- Job: front end of a servo motor. It bolts the motor to the machine and carries the front bearing and shaft seal.
- Datum: mounting face, z = 0, z rearward, on the shaft axis.
- Machine: 72 mm square face, spigot 60 j6 standing 2.5 mm forward, four 6 mm holes on a 75 mm circle at 45°. Nothing else may stand above the face. Mounting screws are tightened from behind.
- Shaft: 15 mm, 6,000 rpm.
- Seal: 26 x 7 mm, from z = 4.
- Wave spring: 34.4 mm outside, between z = 12 and 16.
- Bearing: 35 x 11 mm, from z = 16, free to slide; 470 N radial.
- Next housing: joint at z = 19.5, socket 58 mm x 5.3 deep, 1.5 mm O-ring cord. Its four M4 threads stand at (32, 12.5) and the quarter turns of that point.
- Winding begins at z = 29.7.
- Coolant mist; 6,000 a year.

Bearing, seal and rear register must share one axis, so they are turned in one clamping, and the mounting face is then turned from the register. The blank is a gravity die casting in A356, since the sides between the scooped corners are over 10 mm thick, too heavy for a pressure casting.

The plate is 7.5 mm thick. Behind it the corners are scooped to a 19.7 mm radius, which leaves about 6 mm round each mounting screw's axis for its head and key. The M4 heads are 4 mm high and sit in milled notches 5.2 mm deep, so they stay 1.2 mm under the face.

The bearing hub is 41 mm outside, a 3 mm wall round the bearing. A recess in front and a ring pocket behind leave a 3.5 mm web instead of a solid block, and three ribs tie the hub to the rim. The rear spigot has a groove that squeezes the 1.5 mm cord to 1.2 mm.

The part in CadQuery (millimetres):

```python
"""Flange shield."""

from math import cos, radians, sin
import cadquery as cq

FRAME, BEVEL = 72, 7
X_NECK = 19.5
STOCK = 1
CORE_DRAFT = 1.5
CAST_R = 1.5
LEAD_IN = 0.5
BAND_H = 0.3
FLANGE_BAND = 1.4
FLANGE_REGISTER = 58
REGISTER_PLAY = 0.03
SPIGOT_L = 5
GROOVE_DEPTH = 1.2
GROOVE_W = 2
GROOVE_AT = 1.5
PILOT_D, PILOT_L, BOLT_CIRCLE, BOLT_HOLE = 60, 2.5, 75, 6
PLATE_T, FLANGE_PARTING, SCOOP_R = 7.5, 6, 19.7
RECESS_D, RECESS_FLOOR, HUB_D, HUB_FACE, HUB_BORE = 53, 9.5, 34, 1.5, 19
RIB_W, RIB_FACE, PAD_T, PAD_W = 5, 2.2, 0.6, 16
FLANGE_SCREW, NOTCH_W, NOTCH_DEPTH = (32, 12.5), 8, 5.2
SEAL_D = 26
X_SEAL = 4
FRONT_BEARING, X_SPRING, X_FRONT_BEARING, FRONT_HUB_D = (15, 35, 11), 12, 16, 41  # 6202, floating
X_FRONT_HUB = X_FRONT_BEARING + FRONT_BEARING[2]
CLEARANCE = {2: 2.4, 2.5: 2.9, 3: 3.4, 4: 4.5, 5: 5.5}


def polar(r, angle):
    return r * cos(radians(angle)), r * sin(radians(angle))


def pinwheel(x, y):
    return [(x, y), (-y, x), (-x, -y), (y, -x)]


MOUNTING_HOLES = pinwheel(*polar(BOLT_CIRCLE / 2, 45))


def revolved(points):
    """A closed outline of (radius, z) points, turned about Z. A third number rounds that corner."""
    sketch = cq.Sketch().polygon([p[:2] for p in (*points, points[0])])
    for x, y, radius in (p for p in points if len(p) == 3):
        sketch = sketch.reset().vertices(cq.selectors.NearestToPointSelector((x, y, 0))).fillet(radius)
    return cq.Workplane("XZ").placeSketch(sketch).revolve(360, (0, 0, 0), (0, 1, 0))


def frame_section(width=FRAME, height=FRAME):
    """The bevelled square of the body."""
    return cq.Sketch().rect(width, height).vertices().chamfer(BEVEL).reset().vertices().fillet(1.5)


def parting_band(z, width):
    """The ridge that fettling leaves along a parting line; the underside is dressed flush."""
    return (
        cq.Workplane("XY", origin=(0, BAND_H / 2, z))
        .placeSketch(frame_section(FRAME + 2 * BAND_H, FRAME + BAND_H))
        .extrude(width / 2, both=True, taper=3)
    )


def spigot_outline(register, face):
    """From the joint face to the tip: a spigot with its O-ring groove and lead-in."""
    r, floor = (register - REGISTER_PLAY) / 2, register / 2 - GROOVE_DEPTH
    steps = [(r, 0), (r, GROOVE_AT), (floor, GROOVE_AT), (floor, GROOVE_AT + GROOVE_W), (r, GROOVE_AT + GROOVE_W), (r, SPIGOT_L - LEAD_IN), (r - LEAD_IN, SPIGOT_L)]
    return [(radius, face + z) for radius, z in steps]


def spigot_cut(register, face, inner):
    tip, clear = face + SPIGOT_L, face + SPIGOT_L + 2
    return revolved([(FRAME, face), *spigot_outline(register, face), (inner, tip), (inner, clear), (FRAME, clear)])


def screw_notches(width, z):
    """For the heads of the four screws into the next housing; each opens to an edge of the flange."""
    points = pinwheel(FLANGE_SCREW[0] + NOTCH_W / 2, FLANGE_SCREW[1])
    return (
        cq.Workplane("XY", origin=(0, 0, z))
        .pushPoints(points[::2]).slot2D(NOTCH_W + width, width)
        .pushPoints(points[1::2]).slot2D(NOTCH_W + width, width, 90)
    )


def flange_casting():
    back, front, hub = X_NECK + SPIGOT_L + STOCK, -PILOT_L - STOCK, X_FRONT_HUB + STOCK

    recess_section = (
        cq.Sketch()
        .circle(RECESS_D / 2)
        .parray(RECESS_D / 2, 90, 360, 3).rect(10, PAD_W, mode="s")
        .reset().circle(RECESS_D / 2 - PAD_T)
        .clean()
    )
    spider = (
        cq.Sketch()
        .circle(HUB_D / 2 + 0.6)
        .parray(RECESS_D / 2 - 4, 90, 360, 3).rect(14, RIB_W)
        .reset().clean()
        .vertices().filter(lambda v: v.X ** 2 + v.Y ** 2 < (HUB_D / 2 + 1) ** 2)
        .fillet(2)
    )
    recess = (
        cq.Workplane("XY", origin=(0, 0, front))
        .placeSketch(recess_section)
        .extrude(RECESS_FLOOR - front, taper=3)
        .intersect(revolved([(0, front), (RECESS_D / 2 + 1, front), (RECESS_D / 2 + 1, RECESS_FLOOR, 5), (0, RECESS_FLOOR)]))
        .cut(cq.Workplane("XY", origin=(0, 0, RECESS_FLOOR)).placeSketch(spider).extrude(RIB_FACE - RECESS_FLOOR, taper=3))
        .cut(revolved([(0, HUB_FACE - STOCK), (HUB_D / 2, HUB_FACE - STOCK), (HUB_D / 2 + 0.1, RIB_FACE + 0.8), (0, RIB_FACE + 0.8)]))
    )

    parting = cq.Workplane("XY", origin=(0, 0, FLANGE_PARTING))
    neck = (
        cq.Sketch()
        .rect(FRAME, FRAME)
        .rarray(FRAME, FRAME, 2, 2).circle(SCOOP_R, mode="s")
        .reset().vertices().fillet(1.2)
    )
    casting = (
        parting.placeSketch(frame_section()).extrude(-(FLANGE_PARTING + STOCK), taper=CORE_DRAFT)
        .union(parting.placeSketch(frame_section()).extrude(PLATE_T - FLANGE_PARTING, taper=20))
        .union(parting_band(FLANGE_PARTING, FLANGE_BAND))
        .union(parting.placeSketch(neck).extrude(X_NECK + STOCK - FLANGE_PARTING, taper=1.3))
        .union(revolved([(0, front), (PILOT_D / 2 + STOCK, front), (PILOT_D / 2 + STOCK + 0.1, 0), (0, 0)]))
        .union(revolved([(0, X_NECK), (FLANGE_REGISTER / 2 + STOCK + 0.2, X_NECK), (FLANGE_REGISTER / 2 + STOCK, back), (FRONT_HUB_D / 2, back),
                         (FRONT_HUB_D / 2 - 0.15, hub), (0, hub)]))
        .cut(recess)
        .cut(screw_notches(NOTCH_W - 2 * STOCK, front).extrude(NOTCH_DEPTH - STOCK - front, taper=3))
    )

    # Cored seats, and the ring pocket round the bearing hub
    seat, seal, bore = FRONT_BEARING[1] / 2 - STOCK, SEAL_D / 2 - STOCK, HUB_BORE / 2 - STOCK
    return (
        casting
        .cut(revolved([(0, hub), (seat, hub), (seat - 0.5, X_SPRING + STOCK, CAST_R), (seal, X_SPRING + STOCK), (seal - 0.5, X_SEAL + STOCK, CAST_R),
                       (bore, X_SEAL + STOCK), (bore - 0.5, front), (0, front)]))
        .cut(revolved([(21.2, RECESS_FLOOR + 3.5, 1.5), (25.2, RECESS_FLOOR + 3.5, 1.5), (25.9, back), (FRONT_HUB_D / 2, back)]))
    )


FLANGE_BORES = [(FRONT_BEARING[1] / 2 + LEAD_IN, X_FRONT_HUB), (FRONT_BEARING[1] / 2, X_FRONT_HUB - LEAD_IN), (FRONT_BEARING[1] / 2, X_SPRING),
                (SEAL_D / 2 + 0.4, X_SPRING), (SEAL_D / 2, X_SPRING - 1), (SEAL_D / 2, X_SEAL), (HUB_BORE / 2, X_SEAL), (HUB_BORE / 2, HUB_FACE)]

hub_plane = cq.Workplane("XY", origin=(0, 0, X_FRONT_HUB))

shield = (
    flange_casting()
    .cut(revolved([(FRAME, 0), (PILOT_D / 2, 0), (PILOT_D / 2, LEAD_IN - PILOT_L), (PILOT_D / 2 - LEAD_IN, -PILOT_L), (20, -PILOT_L),
                   (20, HUB_FACE), (0, HUB_FACE), (0, -5), (FRAME, -5)]))
    .cut(spigot_cut(FLANGE_REGISTER, X_NECK, FRONT_HUB_D / 2 + 2))
    .cut(hub_plane.circle(FRAME).extrude(2 * STOCK))
    .cut(revolved([(0, X_FRONT_HUB), *FLANGE_BORES, (0, HUB_FACE)]))
    .cut(screw_notches(NOTCH_W, 0).extrude(NOTCH_DEPTH))  # milled to the counterbore size of DIN 974
    .copyWorkplane(cq.Workplane("XY", origin=(0, 0, X_FRONT_HUB)))
    .pushPoints(MOUNTING_HOLES).hole(BOLT_HOLE)
    .pushPoints(pinwheel(*FLANGE_SCREW)).hole(CLEARANCE[4])
)

result = shield
```
